Subject: keeping the first finger bone against its drive strip.

A therapy glove bends each long finger through an elastic strip on its back, 22 mm wide and 2 mm thick. We need a part that keeps the finger's first segment close to that strip. It attaches at a station that stays flat for only 2.5 mm either way; beyond that the strip bends over 10 mm on both sides. Take that station as datum.

When the strip straightens, the finger pulls away from it with up to 17 N. The finger is up to 55 mm round and slides lengthwise as it bends. On the palm side there is free room for 20 mm towards the hand, and pressure there should be spread. Expect sweat, bare skin and hand washing. Quantity: 60,000 a year.

The part is an open band round the finger, sewn to both edges of the strip. Faced neoprene foam of 1.5 mm is soft enough for bare skin and lets the finger slide.

Inside, the band is 22 mm wide, like the strip, and stands 13 mm clear of it, with 9 mm corner radii. That makes about 62 mm round, enough for a 55 mm finger.

At the strip the band is only 11 mm wide. It reaches 3 mm into each bending zone, where the foam gives way. The two legs carry 17 N on 2 x 11 x 1.5 = 33 mm², or 0.5 MPa.

On the palm side the edge towards the hand swells into a rounded tongue, which brings the middle to about 19 mm wide. It spreads the pull over more skin where the finger presses hardest, without stiffening the bend at the strip.

The blank is flat, about 47 mm long, and cut with a steel-rule die.

CAD program (CadQuery, mm):

```python
"""Finger loop.

The origin lies over the middle of the station, on the inside of the band's palm side, 13 clear of the strip.
x runs toward the fingertip and z away from the strip; the legs end at z = -15, level with the strip's back.
"""

import math
import cadquery as cq

THIN = 1.5  # cloth, for pockets and loops
K = 0.5  # cloth bends about its middle
STRIP_W = 22.0
LOOP_R, LOOP_W = 9.0, 11.0
LOOP_H = 15.0
TONGUE_R = 20.0

start = STRIP_W / 2 - LOOP_R  # where the folds begin, either side of the middle
allowance = math.radians(90) * (LOOP_R + K * THIN)
half = start + allowance + LOOP_H - LOOP_R

# The tongue's rounded tip runs into its straight edges at y = tip.
slope = math.atan2(half, LOOP_H - LOOP_W / 2)
tip = TONGUE_R * math.cos(slope)
tip_x = -LOOP_H + TONGUE_R / math.sin(slope)


def edge(y):
    """x of the tongue's edge in the flat."""
    if y < tip:
        return tip_x - math.sqrt(TONGUE_R**2 - y**2)
    return -LOOP_H + (LOOP_H - LOOP_W / 2) * y / half


def section(run):
    """A cut through the cloth, at its place on the curve of the fold."""
    angle = run / (LOOP_R + K * THIN)
    x0, x1 = edge(start + run), LOOP_W / 2
    inside, outside = LOOP_R, LOOP_R + THIN
    return cq.Wire.makePolygon(
        [
            cq.Vector(x, start + r * math.sin(angle), r * math.cos(angle) - LOOP_R)
            for x, r in [(x0, inside), (x1, inside), (x1, outside), (x0, outside)]
        ],
        close=True,
    )


def fold(run0, run1, count):
    """The bent cloth between two runs, lofted through evenly spaced cuts."""
    return cq.Solid.makeLoft(
        [section(run0 + (run1 - run0) * i / (count - 1)) for i in range(count)]
    )


# palm side of the band
palm = (
    cq.Workplane("XY")
    .moveTo(edge(start), -start)
    .lineTo(LOOP_W / 2, -start)
    .lineTo(LOOP_W / 2, start)
    .lineTo(edge(start), start)
    .threePointArc((edge(0), 0), (edge(start), -start))
    .close()
    .extrude(THIN)
)

# one leg with its fold
side = (
    cq.Workplane("XZ", origin=(0, STRIP_W / 2, 0))
    .polyline([
        (edge(start + allowance), -LOOP_R),
        (LOOP_W / 2, -LOOP_R),
        (LOOP_W / 2, -LOOP_H),
        (-LOOP_W / 2, -LOOP_H),
    ])
    .close()
    .extrude(-THIN)
    .union(cq.Workplane(obj=fold(tip - start, allowance, 8)))
    .union(cq.Workplane(obj=fold(0, tip - start, 7)))
)

result = palm.union(side).union(side.mirror("XZ"))
```
